- Job: spread the pressure of one hand-turned screw over the top of a drone's removable tailplane.
- The tailplane is two halves, solid at the root, that meet on the centre line, where this part lies.
- Datum: the screw's axis, at the tailplane's upper surface.
- The surface is a gentle aerofoil with a 138 mm chord. Its leading edge is 57 ahead of the screw.
- Screw: M3, 20 long under a flat head 12 across.
- Its nut is held below, from 15.3 to 17.7 under the surface. The thread must pass right through it.
- Load: the screw's clamping force, and up to 24 N of lift on the tailplane.
- It stands in the airflow, in sun and rain, and the screw is turned at every assembly.
- 300 needed a year.

The screw's head alone would press on a small spot across the seam between the two halves. A plate 18 mm wide and 50 mm long, bonded across the seam, spreads that force and ties the halves together.

It follows the aerofoil and is only about 1 mm thick, to disturb the air little. The front is square and the rear runs out in a half ellipse.

The head needs a flat seat, and the surface is curved. A round pad 13 mm across gives one, 1.2 mm above the surface. From there the 20 mm screw reaches 18.8 mm below the surface, 1.1 mm past the nut, so the whole nut is engaged. The hole is 3.4 mm, free for M3.

The underside must match a curved surface with an even glue line. PA12 powder printing gives that shape directly, and the material withstands repeated tightening by hand.

The model, in CadQuery:

```python
"""Tailplane plate. Bonded across the tailplane's halves, it spreads the thumb screw's load.

The origin is on the tailplane's pivot, 20 ahead of the screw's axis and 17.2 below the upper surface there. X runs aft, z up.
"""

import cadquery as cq

BOND = 0.1  # twice the glue line under this plate
TAILPLANE_ROWS = [(0, 1141, 1279), (60, 1142, 1278), (130, 1147, 1276), (220, 1165, 1272), (265, 1187, 1267), (295, 1211, 1262), (310, 1231, 1257), (315, 1243, 1253)]
TAILPLANE_HALF = 0.045
TRAILING_LAND = 0.5  # of each skin
TAILPLANE_Z = 35
ELEVATOR_PIVOT = (1178, 0, 24)
TAILPLANE_SCREW = (20, 18.4)
THUMB_SCREW = (12, 2.5, 20)


def row_at(rows, s):
    """The row at station s, on curves that pass through the given rows and never overshoot them."""
    rates = [[(v - u) / (b[0] - a[0]) for u, v in zip(a, b)] for a, b in zip(rows, rows[1:])]
    slopes = [rates[0], *([2 * p * q / (p + q) if p * q > 0 else 0 for p, q in zip(a, b)] for a, b in zip(rates, rates[1:])), rates[-1]]
    k = min(max(sum(r[0] <= s for r in rows) - 1, 0), len(rows) - 2)
    h = rows[k + 1][0] - rows[k][0]
    t = (s - rows[k][0]) / h
    return [(1 + 2 * t) * (1 - t) ** 2 * a + t * (1 - t) ** 2 * h * p + t * t * (3 - 2 * t) * b + t * t * (t - 1) * h * q
            for a, b, p, q in zip(rows[k], rows[k + 1], slopes[k], slopes[k + 1])]


def foil_height(x, le, te, high):
    """Height of one face of a four-digit aerofoil over its chord line."""
    u = max(x - le, 0) / (te - le)
    return 10 * high * (0.2969 * u ** 0.5 - 0.126 * u - 0.3516 * u ** 2 + 0.2843 * u ** 3 - 0.1036 * u ** 4) + TRAILING_LAND * u


def foil_points(le, te, high):
    return [(x := le + (te - le) * (k / 14) ** 2, foil_height(x, le, te, high)) for k in range(15)]


# The tailplane's upper half, down to its chord plane
le, te = row_at(TAILPLANE_ROWS, 15)[1:]
points = foil_points(le, te, TAILPLANE_HALF * (te - le))
body = (
    cq.Workplane("XZ", origin=(-ELEVATOR_PIVOT[0], 0, TAILPLANE_Z - ELEVATOR_PIVOT[2]))
    .spline(points, parameters=list(range(len(points))))
    .close()
    .extrude(15, both=True)
)

x, seat = TAILPLANE_SCREW
boss = cq.Workplane("XY", origin=(x, 0, 15)).circle((THUMB_SCREW[0] + 1) / 2).extrude(seat - 15)
screw_hole = cq.Workplane("XY", origin=(x, 0, 0)).circle(3.4 / 2).extrude(30)

result = (
    cq.Workplane("XY", origin=(0, 0, 14))
    .moveTo(x, 9)
    .lineTo(-8, 9)
    .lineTo(-8, -9)
    .lineTo(x, -9)
    .ellipseArc(22, 9, -90, 90)
    .close()
    .extrude(10)
    .intersect(body.translate((0, 0, 1)))
    .union(boss)
    .cut(body.translate((0, 0, BOND / 2)))
    .cut(screw_hole)
)
```
